This piece fastens the foot of a tapering 3 mm ABS cover to a flat steel deck inside a robot. At the deck the cover's inside is nearly round: 176.5 mm from centre at the sides, 177.1 in front and 176.8 at the rear. It closes in by 0.45 mm per mm of height at the sides and 0.34 in front. The deck has four M4 threads at ±93 by ±71 mm from the same centre, the only places that a driver can reach from above. Units on the deck extend to a radius of 157 mm, and a 20 mm column stands beside each thread, at ±75 by ±62 mm. A 50 N push on the cover 150 mm up puts about 26 N on one screw. The bay is dry, no screw may show outside, and 150 are needed yearly.

The cover wants support all round its edge, but the screws lie far inside. A ring with four inward ears answers both. The ring's bore is 318 mm, which clears the units by 2 mm, and its outer edge follows the cover's inside at the flange's top face.

Each ear is 18 mm wide and reaches 42 mm from the ring to its screw. Its inner end clears the column by 1.1 mm. Its outer end is round too, so it narrows to 15.7 mm where it meets the ring. At 6 mm thick, 26 N bends it there to 26 × 42 / 94 = 12 MPa, which ABS carries.

It is routed from ABS sheet, so it bonds to the cover with the same cement. A laser would char ABS this thick and give off hydrogen cyanide. The cutter leaves its radius in the corners beside the ears, where it does no harm. The cut edge is square while the cover slopes, so the joint is tight at the top and opens by 2 to 2.7 mm at the deck. That wedge must be filled with adhesive. The four screw holes are 4.5 mm.

The model, in FreeCAD:

```python
"""Waist flange. It joins the cover, here called the waist, to the deck at z = 0; the front is -y."""

import math
import FreeCAD as App
import Part
from FreeCAD import Vector

WALL = 3  # formed ABS shells and flat covers
CLEAR = {3: 3.4, 4: 4.5, 5: 5.5, 6: 6.6, 8: 9}


def polar(r, angle):
    return r * math.cos(math.radians(angle)), r * math.sin(math.radians(angle))


def corners(x, y, centre=(0, 0)):
    return [(centre[0] + i * x, centre[1] + j * y) for i in (1, -1) for j in (-1, 1)]


UPPER_Z = 186
UPPER_T = 5
UPPER_TOP = UPPER_Z + UPPER_T
WAIST_R = 182
WAIST_SIDE_Z = 307
WAIST_FRONT_Z = 347
WAIST_REAR_Z = 327
WAIST_SAG = 2
WAIST_HOLES, WAIST_FLANGE_T = corners(93, 71), 6
NECK_R = 135


def holes(d, at, depth):
    return [Part.makeCylinder(d / 2, depth, Vector(x, y, 0)) for x, y in at]


def slot(separation, height):
    a, r = separation / 2, height / 2
    return Part.Face(Part.Wire([
        Part.makeLine(Vector(-a, -r, 0), Vector(a, -r, 0)),
        Part.Arc(Vector(a, -r, 0), Vector(a + r, 0, 0), Vector(a, r, 0)).toShape(),
        Part.makeLine(Vector(a, r, 0), Vector(-a, r, 0)),
        Part.Arc(Vector(-a, r, 0), Vector(-a - r, 0, 0), Vector(-a, -r, 0)).toShape(),
    ]))


def waist_radius(z, top, inset):
    rise, taper = top - UPPER_Z, WAIST_R - NECK_R
    u = (z - UPPER_Z) / rise
    return WAIST_R - taper * u - 4 * WAIST_SAG * u * (1 - u) - inset * math.hypot(1, (taper + 4 * WAIST_SAG * (1 - 2 * u)) / rise)


def waist_outline(z, inset):
    """The waist's outline at height z above the floor, nearly round at its foot and oval higher up."""
    a, front, rear = [waist_radius(z, top, inset) for top in (WAIST_SIDE_Z, WAIST_FRONT_Z, WAIST_REAR_Z)]
    points = [Vector(polar(a, t)[0], polar((rear + front) / 2, t)[1] + (rear - front) / 2, z) for t in range(90, 450, 10)]
    curve = Part.BSplineCurve()
    curve.interpolate(Points=points, PeriodicFlag=True, Parameters=[float(i) for i in range(37)])
    return Part.Wire([curve.toShape()])


edge = Part.Face(waist_outline(UPPER_TOP + WAIST_FLANGE_T, WALL + 0.05))
edge.translate(Vector(0, 0, -UPPER_TOP - WAIST_FLANGE_T))
up = Vector(0, 0, WAIST_FLANGE_T)

# the bore is turned so that its seam falls inside a tab
bore = Part.makeCylinder(159, WAIST_FLANGE_T)
bore.rotate(Vector(0, 0, 0), Vector(0, 0, 1), math.degrees(math.atan2(71, 93)))
part = edge.extrude(up).cut(bore)

tabs = []
for x, y in WAIST_HOLES:
    tab = slot(0.32 * math.hypot(x, y), 18)
    tab.Placement = App.Placement(
        Vector(1.16 * x, 1.16 * y, 0),
        App.Rotation(Vector(0, 0, 1), math.degrees(math.atan2(y, x))),
    )
    tabs.append(tab.extrude(up))
part = part.fuse(tabs).removeSplitter()
part = part.cut(holes(CLEAR[4], WAIST_HOLES, WAIST_FLANGE_T))

result = part
Part.show(result)
```
